A robot's ear doubles as a holder for a small plug-in circuit board. It stands on the head's lid and leans back 28°. Measure up the ear from its foot, and sideways from its middle.

Behind it are two braces, each 2.5 mm thick, at ±8. They support it up to 17 mm, and each has a tab, 10 mm long and 2.5 mm deep, centred 9.5 up, that should finish flush with the ear's front.

The board is 19.5 x 28 mm and goes on the front with its middle 19.5 up. It is held by two M3 screws on 7 mm spacer rings, one level with the board's middle at x = -10.5, and one 15 above the board's middle at x = 0. Fingers will also use the ear to lift the lid, so allow 5 N at the very top. We make 1,200 a year.

The ear only has to be a stiff flat tongue, so 2.5 mm MDF cut by laser is enough. Its body is 18.5 mm wide, which brings its edges flush with the braces' outer faces, and 33.5 mm high.

The screws fall at or beyond those edges. Widening the whole plate would make the ear clumsy, so each hole gets a round lobe of its own, 7 mm in diameter like the spacer ring that sits on it. That leaves 1.9 mm of wood round each 3.2 mm hole. The upper lobe takes the ear to 38 mm.

The braces' tabs enter open notches in the side edges, 2.5 mm deep and 9.96 mm long, so they grip before the glue sets.

The weak place is just above the braces. There 5 N at the top gives 5 × (38 - 17) = 105 N mm on 18.5 × 2.5² / 6 = 19.3 mm³, or 5.4 MPa. MDF stands several times that.

CAD program (CadQuery, mm):

```python
"""Ear."""

import cadquery as cq

T = 2.5  # MDF sheet
GRIP = 0.04  # a glued tab is this much longer than its slot
M3_CLEAR = 3.2
RING_D = 7
EAR_PLATE_W, EAR_PLATE_H, EAR_MODULE_H = 18.5, 33.5, 19.5
GUSSET_TAB = 10
GUSSET_TAB_H = 9.5
MODULE_SIDE = 10.5
MODULE_TIP = 15

EAR_RINGS = [(-MODULE_SIDE, EAR_MODULE_H), (0, EAR_MODULE_H + MODULE_TIP)]

ear = (
    cq.Workplane("XY")
    .box(EAR_PLATE_W, EAR_PLATE_H, T, centered=(True, False, False))
    .pushPoints([(-EAR_PLATE_W / 2, GUSSET_TAB_H), (EAR_PLATE_W / 2, GUSSET_TAB_H)])
    .rect(2 * T, GUSSET_TAB - GRIP)
    .cutBlind(T)
    .pushPoints(EAR_RINGS)
    .circle(RING_D / 2)
    .extrude(T)
    .pushPoints(EAR_RINGS)
    .circle(M3_CLEAR / 2)
    .cutBlind(T)
)

result = ear
```
